The front of an off-road vehicle needs a sloping lid between its side plates, and two work lamps have to stand on it.

Datum: the middle of the lid's rear edge, on its underside; x runs forward down the slope.
- The side plates are 570 apart inside, and their sloping top edges are 293 long. Each has M8 nuts on its outside at x 120 and 262, 20 below the datum plane.
- Each lamp foot sits at x 262, 232 either side, on one M8 bolt. Lamp and foot weigh about 0.8 kg; allow for 3 g.
- Each lamp's cable, 5 thick, comes up 75 behind its foot, in a grommet for a 20 hole.
- Rain, dust and stones. 25 a year.

This is a folded sheet: 3 mm DC01, laser-cut, bent and powder coated. The sides fold down by 90° and stand against the plates. Their legs carry the four 9 mm holes, so the bolts go in from inside into the nuts and no bracket is needed. The same folds stiffen the lid along its full length of 290.

The lid is 568 wide over the folds, 1 less at each side than the gap of 570. A lid of the full 570 wouldn't go in, as the powder coat adds about 0.2 to its width. The rest of the play is room for errors in folding and in the welded frame, and the bolts draw the legs out to the plates.

Between the lamps the front edge is set back by 58, over a width of 360. That leaves an ear under each lamp, which could shake. So each ear's front edge is folded down as well, with a lip 25 high. Ear, lip and side leg then support the lamp on two sides.

The lamp bolts get 9 mm holes. The cables pass through 20 mm holes whose grommets keep the sheet's edge off them. Bends have an inner radius of 4.

The model, in OpenSCAD:

```openscad
// Deck.

$fn = 96;

FRAME_IN = 285;
DECK_L = 290;
DECK_T = 3;
DECK_GAP = 1;  // at each side, for the powder coat and for errors in folding and welding
DECK_SCREWS = [120, 262];
LAMP_FOOT = [262, 232];

DECK_SCREW_DROP = 20;
DECK_HOLE = [LAMP_FOOT[0] - 75, 20];  // x, diameter

BEND = 4;  // inner radius
y = FRAME_IN - DECK_GAP - DECK_T - BEND;
ear = 180;
edge = [
    [0, -y], [DECK_L, -y], [DECK_L, -ear], [DECK_L - 58, -ear],
    [DECK_L - 58, ear], [DECK_L, ear], [DECK_L, y], [0, y]
];
eps = 0.1;


// The sheet's section through a downward bend at x = 0 and the leg after it.
module bend_section(leg, t, radius) {
    step = 360 / $fn;
    polygon(concat(
        [[-1, t]],
        [for (a = [90 : -step : 0]) [(radius + t) * cos(a), (radius + t) * sin(a) - radius]],
        [[radius + t, -radius - leg], [radius, -radius - leg]],
        [for (a = [0 : step : 90]) [radius * cos(a), radius * sin(a) - radius]],
        [[-1, 0]]
    ));
}

// A bend and the leg after it, along y from the origin, with x out of the blank.
// Holes are (distance along the edge, distance down the leg, diameter).
module flange(length, leg, corner, t, radius, holes = []) {
    intersection() {
        translate([0, length + 1, 0])
            rotate([90, 0, 0])
                linear_extrude(length + 2)
                    bend_section(leg, t, radius);

        translate([-2, 0, 0])
            rotate([90, 0, 90])
                linear_extrude(radius + t + 4)
                    difference() {
                        hull() {
                            translate([0, -radius])
                                square([length, radius + t + 1]);
                            for (x = [corner, length - corner])
                                translate([x, corner - radius - leg])
                                    circle(corner);
                        }
                        for (h = holes)
                            translate([h[0], -radius - h[1]])
                                circle(d = h[2]);
                    }
    }
}

module plate() {
    difference() {
        linear_extrude(DECK_T)
            offset(r = -12) offset(delta = 12)
                polygon(edge);

        for (way = [-1, 1], h = [[LAMP_FOOT[0], 9], DECK_HOLE])
            translate([h[0], way * LAMP_FOOT[1], -eps])
                cylinder(d = h[1], h = DECK_T + 2 * eps);
    }
}

module deck() {
    plate();

    for (side = [0, 1])
        mirror([0, side, 0]) {
            translate([0, -y, 0])
                rotate([0, 0, -90])
                    flange(DECK_L, 30, 5, DECK_T, BEND,
                           [for (x = DECK_SCREWS) [x, DECK_SCREW_DROP - BEND, 9]]);

            // a lip stiffens each lamp's ear
            translate([DECK_L, -y, 0])
                flange(y - ear, 18, 4, DECK_T, BEND);
        }
}

deck();
```
